Could you do the bulging pad on the right knee of our walking toy? It is a colour accent, meets the floor early in a fall, and must withstand a 67 N pull.

It sits in a hollow in the leg's front. Datum: the leg's seam plane, the foot's middle and the floor. Seen from the side, the hollow runs through these points (ahead of the seam, height): 40, 126; 24, 121; 10, 96; 28, 73; 44, 70. Its three inner corners are rounded by 20, 16 and 14 mm, from the top. It runs straight across, turned to face 13 degrees outward about an upright line 20 ahead and 5.5 outboard. Two holes, 3.1 mm across and parallel to the walking direction, lie 5.5 outboard at 90 and 104 high. The leg's wall is 1.6 mm thick.

The pad should reach about 39 mm ahead. 50,000 a year.

A solid pad would be over 20 mm thick and would sink and cool for minutes, so it is a hollow cap with a 1.6 mm wall, injection moulded in coloured ABS.

The outside is a smooth dome, about 30 mm wide, that reaches 39 mm ahead. Its rim follows the hollow's own curve with 0.05 mm left for cement, so a fall presses it into the leg. The leg's side sets the pad's width: at 97 high it ends 20.4 mm outboard, and the rim stops just inside that. On a pad 33 mm wide, the rim would hang beside the leg from about 85 to 105 high, up to 0.8 mm clear of it, with nothing to be cemented to.

Two pegs run back from inside the dome. They reach 3 mm past the hollow's face, through the 1.6 mm wall, and locate the pad before the cement sets. They are 2.9 mm thick at the tip and grow by 0.6 degrees a side, so they leave the core and still enter the 3.1 mm holes. They point along the walking direction, as the holes do, and that is also the mould's pull, so no slide is needed. Whether the cemented rim holds 67 N must be tested.

The part in CadQuery (millimetres):

```python
"""Knee pad right."""

import math
from itertools import accumulate
import cadquery as cq

WALL = 1.6
DRAFT = 1.5  # of the skins
RIB_DRAFT = 0.75  # of end walls
PIN_DRAFT = 0.6  # of the pegs
REACH = 45  # further than any skin stands from its parting
CEMENT = 0.05
PEG_D = 3
KNEE_SCOOP = [(-40, 126), (-24, 121, 20), (-10, 96, 16), (-28, 73, 14), (-44, 70)]  # y, z
KNEE_ROWS = [(68, -9, 19, 31, 0.6), (96, -11, 20.4, 33, 0.6), (125, -9, 21, 28, 0.6)]  # the outboard rim stays just inside the leg's side
KNEE_ENDS, KNEE_Y, KNEE_PEGS = (18, 28), -6, [(5.5, 90), (5.5, 104)]
KNEE_SPLAY = 13


def slope(degrees):
    return math.tan(math.radians(degrees))


def between(rows, x):
    """The row at x, on smooth curves through the given rows."""
    k = max(0, min(len(rows) - 2, sum(r[0] <= x for r in rows) - 1))
    before, a, b, after = rows[max(k - 1, 0)], rows[k], rows[k + 1], rows[min(k + 2, len(rows) - 1)]
    h = b[0] - a[0]
    t = (x - a[0]) / h
    return [(1 + 2 * t) * (1 - t) ** 2 * p + t * t * (3 - 2 * t) * q + t * (1 - t) * h * ((1 - t) * (q - o) / (b[0] - before[0]) - t * (r - p) / (after[0] - a[0])) for o, p, q, r in zip(before, a, b, after)]


def stations(rows, wall, ends, count):
    """Rows at even steps along the outline, closed by domes at the ends and moved in by the wall."""
    first, last = rows[0][0] + wall, rows[-1][0] - wall
    fine = []
    for k in range(301):
        x = first + (last - first) * (1 - math.cos(k * math.pi / 300)) / 2
        row, on = between(rows, x), between(rows, x + 0.01)
        y0, y1, high = (row[i] + way * wall * math.hypot(1, (on[i] - row[i]) * 100) for i, way in ((1, 1), (2, -1), (3, -1)))
        y, wide = (y0 + y1) / 2, (y1 - y0) / 2
        for end, inside in zip(ends, (x - first, last - x)):
            depth = end - wall
            if inside < depth:
                f = math.sqrt(1 - (1 - inside / depth) ** 2 * 0.98)
                wide, high = wide * f, high * f
        fine.append((x, y, wide, high, row[4]))
    run = [0, *accumulate(math.hypot(b[0] - a[0], max(abs(b[2] - a[2]), abs(b[3] - a[3]))) for a, b in zip(fine, fine[1:]))]
    return [between([(s, *r) for s, r in zip(run, fine)], run[-1] * k / (count - 1))[1:] for k in range(count)]


def section(poles):
    """A smooth arch of two cubic spans over its six poles, closed by a straight foot."""
    a, b, c, d, e, f = poles
    arch = cq.Edge.makeSpline(
        [a, (c + d) * 0.5, f],
        tangents=[(b - a) * 3, (d - c) * 1.5, (f - e) * 3],
        parameters=[0, 1, 2],
        scale=False,
    )
    return cq.Wire.assembleEdges([arch, cq.Edge.makeLine(f, a)])


def knee_dome(wall=0.0, count=14):
    """The smooth, drafted body of the pad. With wall: the room inside it, which runs a little past the parting."""
    rows = stations(KNEE_ROWS, wall, KNEE_ENDS, count)
    sections = []
    for k, (x, y, wide, high, full) in enumerate(rows):
        a, b, part = rows[max(k - 1, 0)], rows[min(k + 1, count - 1)], (x - rows[0][0]) / (rows[-1][0] - rows[0][0])
        steep = min(math.hypot(1, (abs(b[1] - a[1]) + abs(b[2] - a[2])) / (b[0] - a[0])), 3)
        top, tilt = wide - slope(DRAFT) * steep * high, slope(RIB_DRAFT) * (1 - 2 * part)
        quarter = [(wide, -0.5 * bool(wall)), (wide + (top - wide) * full, high * full), (top * full * 0.98, high)]
        sections.append(section([cq.Vector(y + w, KNEE_Y - h, x + tilt * h) for w, h in quarter + [(-w, h) for w, h in quarter[::-1]]]))
    return cq.Workplane(obj=cq.Solid.makeLoft(sections))


def knee_scoop(gap=0.0):
    """The hollow in the leg's front that the knee pad lies in, made smaller by the gap."""
    profile = cq.Workplane("YZ", origin=(-30, 0, 0)).polyline([c[:2] for c in KNEE_SCOOP]).close()
    if gap:
        profile = profile.offset2D(-gap, "intersection")
    scoop = profile.extrude(60)
    for y, z, r in KNEE_SCOOP[1:-1]:
        scoop = scoop.edges(cq.selectors.NearestToPointSelector((0, y, z))).fillet(r - gap)
    x = KNEE_PEGS[0][0]
    return scoop.rotate((x, -20, 0), (x, -20, 1), KNEE_SPLAY)


def depths(body, x, z):
    """How far the faces of a body stand from the parting at x, z."""
    line = cq.Edge.makeLine(cq.Vector(x, 0, z), cq.Vector(x, -REACH, z))
    return [abs(v.Y) for v in line.intersect(body.val()).Vertices()]


def rod(start, end, d, draft):
    """A round body that has the diameter d at start and grows by its draft toward end."""
    way = cq.Vector(*end) - cq.Vector(*start)
    return cq.Workplane(obj=cq.Solid.makeCone(d / 2, d / 2 + way.Length * slope(draft), way.Length, cq.Vector(*start), way))


def make_knee_pad_left():
    dome, hollow = knee_dome(), knee_scoop()
    pad = dome.intersect(knee_scoop(CEMENT)).cut(knee_dome(WALL))
    for x, z in KNEE_PEGS:
        start = (x, 3 - min(depths(hollow, x, z)), z)
        end = (x, 0.9 - max(depths(dome, x, z)), z)
        pad = pad.union(rod(start, end, PEG_D - 0.1, PIN_DRAFT))
    return pad


piece = make_knee_pad_left()

result = piece.mirror("YZ")
```
